A palletizing arm keeps its tool level with cast links. At four pivots one casting must carry the next link on a pin that sticks out from one side. Zero is the carrying casting's face.

- Carrying boss: bore 50 H7, 56 mm long. Behind it, a washer 68 × 8 with a 17.5 hole is to clamp the pin endwise.
- Link: its boss runs from 3 to 59 mm. A seal 60 × 72 × 8 sits at 3 to 11, and two taper bearings of 50 bore lie between 11 and 51.
- Bearing inner rings slide on by hand and are clamped by an end disc, with six M6 on a 32 circle and a shim ring of about 0.5 mm.
- Load: up to 11.4 kN across the pin at the link's middle, in either direction.
- No play; 2,000 a year.

Everything here hangs on one overhung pin, so its seats must share one axis. It is turned from quenched and tempered 42CrMo4, and its three seats are ground in one holding.

A 60 mm collar, 11 mm long, does three jobs: it stops against the casting's face, carries the seal's lip and supports the first bearing ring. On one side a shank of 50 p6, drawn at 50.03 mm, is pressed into the bore; on the other a 49.98 mm journal takes the bearings, loose enough to slide on by hand.

Both ends stop 0.5 mm short. At the shank the washer therefore bears on the casting, and a bolt in an M16 thread, 26 mm deep, holds the collar against it. At the journal the shim fills the gap and sets the preload, with six M6 threads for the disc.

At the casting's face, 11.4 kN × 31 mm = 353 N m bends the pin with 29 N/mm². Stiffness and bearing size set the diameter, not strength.

The need for no play sets the shank's fit. A shank of 49.96 mm would slide in by hand, but it is 0.04 to 0.065 mm smaller than the bore, and only friction under the collar would hold it. However strong the M16 bolt, the washer, of C45 with a yield point of 340 N/mm², dishes at about 63 kN, and 63 kN × 0.12 = 7.6 kN is less than the 11.4 kN, so such a pin could shift at each reversal. The shank is therefore ground to 50 p6 (50.026 to 50.042 mm), which is 0.001 to 0.042 mm larger than the bore, and pressed in until the collar seats. The bolt, tightened to 40 kN, only keeps it there.

The model, in build123d:

```python
"""Link pin."""

import math
from collections import namedtuple
from build123d import *

STOCK, DRAFT, LEAD_IN = 3, 1.5, 1  # machining stock, draft angle, chamfer
EDGE = 0.8  # chamfer on every outer corner of a turned piece, and on the open rims of milled faces
PITCH = {3: 0.5, 4: 0.7, 5: 0.8, 6: 1, 8: 1.25, 10: 1.5, 12: 1.75, 16: 2, 20: 2.5}
TAP_DRILL = {3: 2.5, 4: 3.3, 5: 4.2, 6: 5, 8: 6.8, 10: 8.5, 12: 10.2, 16: 14, 20: 17.5}
PIN_D = 50
COLLAR_D = 60
SEAL_W = 8
SHANK_D = PIN_D + 0.03  # p6: pressed into its H7 bore, so that it has no play
JOURNAL_D = PIN_D - 0.02
BOSS_W = 56
SIDE_GAP = 3
DISC_PCD = 32
FLIP = Rot(180, 0, 0)


def ring(at, pcd, angles, first=0, z=0):
    """Places on a bolt circle: a count evenly spaced, or a list of angles."""
    angles = [360 / angles * k for k in range(angles)] if isinstance(angles, int) else angles
    return [at * Rot(0, 0, first + a) * Pos(pcd / 2, 0, z) for a in angles]


def outline(points):
    """A closed wire through corners (x, y, radius)."""
    ends = []
    for k, (x, y, r) in enumerate(points):
        here = Vector(x, y)
        a, b = ((Vector(*points[j % len(points)][:2]) - here).normalized() for j in (k - 1, k + 1))
        half = math.radians(a.get_angle(b)) / 2
        ends.append((here + a * (r / math.tan(half)), here + (a + b).normalized() * (r / math.sin(half) - r), here + b * (r / math.tan(half))))
    edges = []
    for k, (start, middle, end) in enumerate(ends):
        edges += [Edge.make_three_point_arc(start, middle, end)] if points[k][2] else []
        edges.append(Edge.make_line(end, ends[(k + 1) % len(ends)][0]))
    return Wire(edges)


def rectangle(x0, x1, y0, y1, r=0):
    return [(x0, y0, r), (x1, y0, r), (x1, y1, r), (x0, y1, r)]


def slab(points, z0, z1, parting=None, edge=(0, 0)):
    """An outline raised from z0 to z1, drafted both ways from the parting if it has one; edge: the radii below and above."""
    level = z0 if parting is None else min(max(parting, z0), z1)
    with BuildPart() as body:
        face = Pos(0, 0, level) * Face(outline(points))
        for z in (z0, z1):
            if z != level:
                extrude(face if face.normal_at().Z * (z - level) > 0 else -face, abs(z - level), taper=0 if parting is None else DRAFT)
        for end, r in zip((0, -1), edge):
            if r:
                fillet(body.faces().filter_by(Plane.XY).sort_by(Axis.Z)[end].edges(), r)
    return body.part


def revolved(points):
    """A section of (r, z) or (r, z, radius) turned about z."""
    with BuildPart() as body:
        revolve(Plane.XZ * Face(outline([(*p, 0)[:3] for p in points])), Axis.Z)
    return body.part


def tube(inner, outer, z0, z1):
    return revolved([(inner / 2, z0), (outer / 2, z0), (outer / 2, z1), (inner / 2, z1)])


Facing = namedtuple("Facing", "what places d open rise", defaults=(0, STOCK))  # round; open: what is hollow already
Flat = namedtuple("Flat", "what places length width")
Seat = namedtuple("Seat", "what places d depth open fit", defaults=(0, True))  # a bore; if it fits, H7 with a lead-in
Notch = namedtuple("Notch", "what places length depth")  # a vee of 90 degrees along x; its flank is the spot face of a hole at 45 degrees
Rim = namedtuple("Rim", "what places d")  # the chamfer round a faced boss


class Tapped(namedtuple("Tapped", "what places d depth through fine spare", defaults=(False, 0, 3))):  # spare: pitches of drilled hole under the tap
    pitch = property(lambda f: f.fine or PITCH[f.d])
    core = property(lambda f: f.d - f.fine if f.fine else TAP_DRILL[f.d])


def vee(length, depth):
    with BuildPart() as room:
        add(Plane.YZ.location * slab([(-depth, 0, 0), (0, -depth, 0), (depth, 0, 0)], -length / 2, length / 2))
        with Locations((-length / 2, 0), (length / 2, 0)):
            add(revolved([(0, -depth), (depth, 0), (0, 0)]))
    return room.part


def cutter(f):
    """The room that one machined feature takes."""
    if isinstance(f, Flat):
        return slab(rectangle(-f.length / 2, f.length / 2, -f.width / 2, f.width / 2), 0, STOCK + 1)
    if isinstance(f, Notch):
        return vee(f.length, f.depth)
    r = f.d / 2
    if isinstance(f, Rim):
        return revolved([(r - 2 * EDGE, EDGE), (r + EDGE, -2 * EDGE), (r + 4 * EDGE, EDGE)])
    if isinstance(f, Facing):
        return revolved([(0, 0), (r, 0), (r, f.rise + 1), (0, f.rise + 1)])
    if isinstance(f, Seat) and f.fit:
        return revolved([(0, -f.depth), (r, -f.depth), (r, -LEAD_IN), (r + LEAD_IN, 0), (0, 0)])
    if isinstance(f, Tapped) and not f.through:
        core, floor = f.core / 2, -f.depth - f.spare * f.pitch
        return revolved([(0, floor), (core, floor), (core, -f.depth), (r, -f.depth), (r, 0), (0, 0)])
    return revolved([(0, -f.depth), (r, -f.depth), (r, 0), (0, 0)])


def machined(blank, features):
    with BuildPart() as piece:
        add(blank)
        for feature in features:
            tool = cutter(feature)
            with Locations(*feature.places):
                add(tool, mode=Mode.SUBTRACT)
    return piece.part


Turned = namedtuple("Turned", "z0 outside inside grooves", defaults=((), ()))
JOURNAL_Z = SIDE_GAP + SEAL_W  # from the face of the boss that carries a pin
JOURNAL_END = SIDE_GAP + BOSS_W - SEAL_W
PULL = 0.5
LINK_PIN = Turned(PULL - BOSS_W, [(SHANK_D, 0), (COLLAR_D, JOURNAL_Z), (JOURNAL_D, JOURNAL_END - PULL)])


def contour(z0, steps, way=1):
    """The points (r, z) of a stepped surface with its corners chamfered; way: 1 outside, -1 in a bore."""
    points, starts = [], [z0, *(end for _, end in steps)]
    for k, (d, end) in enumerate(steps):
        r, before, after = d / 2, *(d > 15 and (not 0 <= j < len(steps) or (d - steps[j][0]) * way > 4 * EDGE) for j in (k - 1, k + 1))
        points += [(r - way * EDGE, starts[k]), (r, starts[k] + EDGE)] if before else [(r, starts[k])]
        points += [(r, end - EDGE), (r - way * EDGE, end)] if after else [(r, end)]
    return points


def disc_holes(z):
    return Tapped("disc screws", ring(Pos(0, 0, z), DISC_PCD, 6, 30), 6, 15)


def bolt_hole(z):
    return Tapped("end bolt", [Pos(0, 0, z) * FLIP], 16, 26)


LINK_PIN_CUTS = [disc_holes(JOURNAL_END - PULL), bolt_hole(LINK_PIN.z0)]
shape = LINK_PIN
features = LINK_PIN_CUTS

bore = contour(shape.z0, shape.inside or [(0, shape.outside[-1][1])], -1)
with BuildPart() as piece:
    add(revolved(contour(shape.z0, shape.outside) + bore[::-1]))
    for root, z0, z1 in shape.grooves:
        wall = next(d for d, end in shape.outside if end > z1)
        add(tube(root, wall + 2, z0, z1), mode=Mode.SUBTRACT)

result = machined(piece.part, features)
```
